The door of a split tube furnace needs a chamber wall, 200 mm long, that holds its heating element round a 50 ±0.5 mm quartz tube at 900 °C for days, with 1100 °C peaks; 300 are needed a year, and no mould can be bought. The element is one 1 mm wire in six upright coils, 7.8 mm across, 45 mm from the tube's axis, at 15° from the parting plane and every 30° on; its lower links run inside the chamber, 36 mm from the axis, its upper links lie between the coils, and its ends leave sideways at the top beside 2 mm tails, 24 mm behind the plane. Three alumina pegs of 2 × 20 mm carry each coil where half a turn is wound open (at mid-length and 50 mm to either side), the liner outside is a half octagon 160 mm across flats, and strips press on a bevel from 1.5 mm behind the plane at 72 mm from the axis to 3 mm at 79 mm.

Without a mould the coils can't be cast into the wall, so the wall is milled from alumina fibre board and the finished element slides in from above.

Each coil has a channel of 8.5 mm, 0.35 mm clear all round. A 4 mm slit opens it to the 75 mm chamber. The slit lets the heat out and lets the lower links pass as the element goes down, and its lips overlap the coil by 1.9 mm a side, so the coil can't fall out. The outermost channels keep 7.4 mm of fibre to the parting face, and at least 30 mm lies behind every channel.

Eighteen 2 mm holes, 50 mm apart along each channel, take the pegs. They reach 12 mm into the fibre behind the coil.

The top is sunk 2 mm for the upper links, with a 4 mm slot across it in which wire and tail lie side by side. A 5 mm dimple in the chamber's wall marks the middle of the hot length.

The part in FreeCAD (millimetres):

```python
"""Door core. The chamber's wall; the element slides in from above. It is cut from a fibre block instead of vacuum-formed"""

import math
import FreeCAD as App
import Part
from FreeCAD import Vector

WASHER = {4: (4.3, 9, 0.8), 5: (5.3, 10, 1)}  # ISO 7089: bore, outside, thickness
NUT_M4 = (4, 7, 3.2)  # ISO 4032: thread, flats, height
BODY_W = 260
FIBRE_R = 80
ZONE_D = 75
ZONE_H = 200
COIL_WIRE = 1
COIL_R = 45
COILS = 6
COIL_ANGLES = [(k + 0.5) * 180 / COILS for k in range(COILS)]
SLIT_W = 4  # each coil shines through a slit, whose lips key it in
CHANNEL_D = 8.5  # the coils slide into drilled channels instead of being moulded in
LINK_R = 36
PEG_D = 2
PEG_L = 20
PEG_Z = (-50, 0, 50)
PEG_R, PEG_DEPTH = COIL_R - CHANNEL_D / 2, PEG_L + 0.5
LEAD_D = 2
LEAD_POCKET, LEAD_SLOT = 108, 4  # in the core's top, for the upper links and the tails
STRIP_IN = 72
STRIP_CREASE = 79
STRIP_LIP = 1.5
STRIP_Y = 3
FIBRE_SLOPE = (STRIP_Y - STRIP_LIP) / (STRIP_CREASE - STRIP_IN)  # bevel under the lips
FIBRE_LAND = STRIP_CREASE - STRIP_Y / FIBRE_SLOPE
POST_Y = 44
BUSH_L = 15
TAIL_Y = POST_Y - BUSH_L - NUT_M4[2] - WASHER[4][2] - LEAD_D / 2
PILOT_D, PILOT_DEPTH = 5, 4  # marks the middle of the hot zone
Y = Vector(0, 1, 0)
Z = Vector(0, 0, 1)
BOTTOM = -ZONE_H / 2


def half_octagon(flat, start):
    """Corners of the heater's outline, from right to left."""
    short = flat * math.tan(math.radians(22.5))
    return [(flat, start), (flat, short), (short, flat), (-short, flat), (-flat, short), (-flat, start)]


def fibre_section(bore):
    """Half an octagon, bevelled under the lips of the cover strips."""
    corners = [(FIBRE_LAND, 0), *half_octagon(FIBRE_R, FIBRE_SLOPE * (FIBRE_R - FIBRE_LAND)), (-FIBRE_LAND, 0)]
    outline = Part.makePolygon([Vector(x, y, BOTTOM) for x, y in corners + corners[:1]])
    block = Part.Face(outline).extrude(Z * ZONE_H)
    upright = [e for e in block.Edges if e.BoundBox.ZLength > ZONE_H / 2 and e.CenterOfMass.y > 2 * STRIP_Y]
    block = block.makeFillet(2, upright)
    return block.cut(Part.makeCylinder(bore / 2, ZONE_H, Vector(0, 0, BOTTOM)))


def coil_channel():
    """A coil's channel with its slit, on the x axis."""
    lip = SLIT_W / 2
    neck = COIL_R - math.sqrt((CHANNEL_D / 2) ** 2 - lip ** 2)
    right, left = Vector(neck, -lip, BOTTOM), Vector(neck, lip, BOTTOM)
    arc = Part.Arc(right, Vector(COIL_R + CHANNEL_D / 2, 0, BOTTOM), left).toShape()
    slit = Part.makePolygon([left, Vector(LINK_R, lip, BOTTOM), Vector(LINK_R, -lip, BOTTOM), right])
    return Part.Face(Part.Wire([arc] + slit.Edges)).extrude(Z * ZONE_H)


PEGS = []
for angle in COIL_ANGLES:
    outward = Vector(math.cos(math.radians(angle)), math.sin(math.radians(angle)), 0)
    for z in PEG_Z:
        PEGS.append(Part.makeCylinder(PEG_D / 2, PEG_DEPTH, outward * PEG_R + Z * z, outward))

core = fibre_section(ZONE_D)
channel = coil_channel()
for angle in COIL_ANGLES:
    core = core.cut(channel.rotated(Vector(0, 0, 0), Z, angle))

floor = ZONE_H / 2 - LEAD_D
pocket = Part.makeCylinder(LEAD_POCKET / 2, LEAD_D, Vector(0, 0, floor))
slot = Part.makeBox(BODY_W, LEAD_SLOT, LEAD_D, Vector(-BODY_W / 2, TAIL_Y - COIL_WIRE / 2 - LEAD_SLOT / 2, floor))
core = core.cut(pocket.fuse(slot).removeSplitter())

for peg in PEGS:
    core = core.cut(peg)
core = core.cut(Part.makeCylinder(PILOT_D / 2, ZONE_D / 2 + PILOT_DEPTH, Vector(0, 0, 0), Y))

result = core.removeSplitter()
Part.show(result)
```
